A drawer passes wafer boxes out through a machine's wall, and each end of it needs a plate, 40 a year. Measure from the drawer's middle and its top face. The drawer is a steel channel 324 mm wide and 71 deep that travels 500. The wall opening spans −191 to +209 across and −73 to +205 in height; the inner plate must fill it while the drawer is out. Runners occupy ±162 to ±174, up to −45.

A magnetic lock pulls the inner plate with 300 N, at +66 to +134 across and −70 to −52 in height. An inductive switch of 7 mm range looks down from +198, at −150 across. Its head, 20 mm wide, lies 15 to 31.5 behind the front plate's outer face when the drawer is shut, and 39 to 55.5 behind the inner plate's when it is out. The switch must see both, as a crane behind the wall may run only while it sees a plate.

The lock needs magnetic metal, so the plate is 2 mm DC01 steel, laser cut, folded once, welded to the channel and powder coated. One pattern serves both ends.

Between the runners the plate is as wide as the channel and reaches down to −71, which covers the lock's pole face. Above −43 it widens to 394 mm and clears the runners by 2 mm. Its top is at +195.

A tab folded from the top edge lies 3 mm under the switch. Its 55 mm length covers the head in both positions, all but 0.5 mm when the drawer is out. At 40 mm wide, it has 10 mm to spare on each side. Notches 3 mm wide and 8 deep beside it keep the bend from tearing the edge.

The opening is not centred on the drawer, so the plate isn't either: it spans −188 to +206, which leaves 3 mm on each side. A centred plate, to +188, would leave a slot of 21 mm, and a slim hand can pass that towards the running crane.

A leg goes down to −71 outside each runner, from 179 mm off the middle to the plate's edge. Without the legs, holes 30 mm high and 29 and 47 wide would be open beside the channel, with only the runners in them. Each leg starts 5 mm outside its runner, to pass the heads of the runner's screws. The 17 mm left for each runner and the 10 mm along the top are too narrow for a hand.

The model, in OpenSCAD:

```openscad
// Drawer end. At the back it shuts the opening while the drawer is out. The tab of whichever end shuts the opening lies under the interlock switch.

$fn = 96;
eps = 0.01;

SHEET = 2;
LEVEL = 700;  // the drawer's top face above the floor; RUNNER_Z is also measured from the floor
DRAWER_W = 324;
DRAWER_END_Y = [-188, 206];  // 3 mm inside the wall opening, which is not centred on the drawer
DRAWER_END_TOP = 195;
DRAWER_TAB = [55, 40];
DRAWER_TAB_Y = -150;
RUNNER_Z = [629, 655];
RUNNER_SLOT = 17;  // from the channel's side to the leg outside the runner

root = DRAWER_END_TOP - 4 * SHEET;

// A rectangle centred on u = 0, between two heights
module pad(width, vs) {
    translate([-width / 2, vs[0]])
        square([width, vs[1] - vs[0]]);
}

// Points on an arc from angle a to angle b
function arc(centre, r, a, b, steps = $fn / 4) =
    [for (i = [0 : steps]) let (w = a + (b - a) * i / steps)
        centre + r * [cos(w), sin(w)]];

module plate() {
    rotate([90, 0, 90])
        linear_extrude(SHEET)
            difference() {
                translate([(DRAWER_END_Y[0] + DRAWER_END_Y[1]) / 2, 0])
                    pad(DRAWER_END_Y[1] - DRAWER_END_Y[0], [RUNNER_Z[0] - LEVEL, DRAWER_END_TOP]);
                for (side = [-1, 1])
                    translate([side * (DRAWER_W + RUNNER_SLOT) / 2, 0])
                        pad(RUNNER_SLOT, [RUNNER_Z[0] - LEVEL - eps, RUNNER_Z[1] + 2 - LEVEL]);
                translate([DRAWER_TAB_Y, 0])
                    pad(DRAWER_TAB[1] + 3 * SHEET, [root, DRAWER_END_TOP + eps]);
            }
}

// Sheet bent out of the plate, with an inside radius of SHEET
module tab() {
    bend = [2 * SHEET, DRAWER_END_TOP - 2 * SHEET];
    translate([0, DRAWER_TAB_Y + DRAWER_TAB[1] / 2, 0])
        rotate([90, 0, 0])
            linear_extrude(DRAWER_TAB[1])
                polygon(concat(
                    [[DRAWER_TAB[0], DRAWER_END_TOP]],
                    arc(bend, 2 * SHEET, 90, 180),
                    [[0, root - eps], [SHEET, root - eps]],
                    arc(bend, SHEET, 180, 90),
                    [[DRAWER_TAB[0], DRAWER_END_TOP - SHEET]]
                ));
}

union() {
    plate();
    tab();
}
```
